A small drone has a lamp under the rear of its painted top cover. This part fills the opening above the lamp and spreads its light.

Datum: the centre line at the opening's front edge; heights are above the ground.

- Opening: 18 mm wide at the front edge, 22.6 mm wide 15 mm further back.
- Cover: 1.15 mm thick. Its crown is 59.2 mm high at 7 mm ahead of the datum, then 57.3, 54.6 and 50.0 mm at 5, 13 and 20 mm behind it. It falls about 1 mm at 22 mm to each side.
- The tail wall's inner face stands only 0.4 mm behind the opening's rear corners.
- Screw bosses leave 16 mm free on each side of the centre line.
- The outside must be flush, and nothing may push through from above.
- Outdoor use, 0 to 40 °C; 100,000 a year.

The window has to pass light, follow a curved roof and resist a thumb from above. I mould it in milky polycarbonate, which hides the lamp and is tough.

The pane takes its top surface from the roof itself, so it lies flush, with 0.1 mm of play round the opening. Under the cover it spreads into a flange, which reaches 2 mm ahead of the opening and nearly 2 mm past each side. The flange is glued there. The cover's edge stops the window from coming out upward; a push from above rests on the glue alone, so that joint has to be tested.

There is no flange behind, because the tail wall leaves no room for one; the flange stops 1 mm short of the opening's rear edge. The flange is about 1.1 mm thick and lies 0.03 mm below the cover. The pane is therefore about 2.2 mm thick in all. The underside follows the same roof curve, so each region keeps an even thickness.

The model, in FreeCAD:

```python
"""Tail window. A milky pane, flush with the cover, on a flange that is glued under it.

The brief's datum lies at x = 0, y = 73; y runs toward the tail, and z is the height above the ground.
"""

import math
import FreeCAD as App
import Part
from FreeCAD import Vector

COVER_WALL = 1.15
PLAY = 0.1  # between mouldings that lie against each other
REAR_ROOF = [
    (-30, 61.1, (24.6, 1.2), (27.9, 2.3), (36, 8.0)),
    (-10, 61.8, (25.0, 1.2), (28.0, 2.3), (36, 8.3)),
    (10, 62.0, (24.8, 1.2), (27.4, 2.2), (35.4, 8.4)),
    (30, 61.6, (24.2, 1.2), (26.5, 2.1), (34.5, 8.5)),
    (50, 60.6, (23.5, 1.1), (25.5, 2.0), (33.5, 8.6)),
    (66, 59.2, (23.0, 1.1), (24.8, 1.9), (32.8, 8.7)),
    (78, 57.3, (22.5, 1.0), (24.3, 1.8), (32.3, 8.7)),
    (86, 54.6, (22.2, 1.0), (24.0, 1.8), (32.0, 8.7)),
    (93, 50.0, (22.0, 1.0), (23.8, 1.8), (31.8, 8.7)),
]
TAIL_WINDOW = [(9, 73), (11.3, 88)]


def both_sides(half):
    """A whole outline from its right half."""
    return [*half, *[(-p[0], *p[1:]) for p in reversed(half) if p[0]]]


def corners(points, inset):
    """The corners of an anticlockwise outline moved in by inset."""
    flat = [Vector(p[0], p[1], 0) for p in points]
    moved = []
    for before, here, after in zip([flat[-1], *flat], flat, [*flat[1:], flat[0]]):
        way_in, way_out = (here - before).normalize(), (after - here).normalize()
        inward = Vector(-way_in.y - way_out.y, way_in.x + way_out.x, 0)
        moved.append(here + inward * (inset / (1 + way_in.dot(way_out))))
    return moved


def prism(points, bottom, top, inset=0):
    """An upright solid through the outline moved in by inset."""
    base = [Vector(at.x, at.y, bottom) for at in corners(points, inset)]
    return Part.Face(Part.makePolygon([*base, base[0]])).extrude(Vector(0, 0, top - bottom))


def roof(rows, inset=0):
    """All that lies under a crowned and creased roof, lofted along y."""
    sections = []
    for k, (y, crown, *creases) in enumerate(rows):
        before, after = rows[max(k - 1, 0)], rows[min(k + 1, len(rows) - 1)]
        steep = math.hypot(1, (after[1] - before[1]) / (after[0] - before[0]))
        half = [(creases[-1][0], 20), *[(x, crown - drop) for x, drop in reversed(creases)], (0, crown)]
        points = [Vector(at.x, y, at.y) for at in corners(both_sides(half), inset * steep)]
        top = len(half) - 1
        sides = [*points[top + 1:], *points[:top]]
        arc = Part.Arc(*points[top - 1:top + 2]).toShape()
        sections.append(Part.Wire([arc, *[Part.makeLine(a, b) for a, b in zip(sides, sides[1:])]]))
    return Part.makeLoft(sections, True, False, False, 8)


(x0, y0), (x1, y1) = TAIL_WINDOW
pane = roof(REAR_ROOF).common(prism(both_sides(TAIL_WINDOW), 45, 65, PLAY))
flange = roof(REAR_ROOF, COVER_WALL + 0.03).common(prism(both_sides([(x0 + 1.5, y0 - 2), (x1 + 1.8, y1 - 1)]), 45, 65))
part = pane.fuse(flange).removeSplitter()
part = part.cut(roof(REAR_ROOF, COVER_WALL + 1.1))

result = part.removeSplitter()
Part.show(result)
```
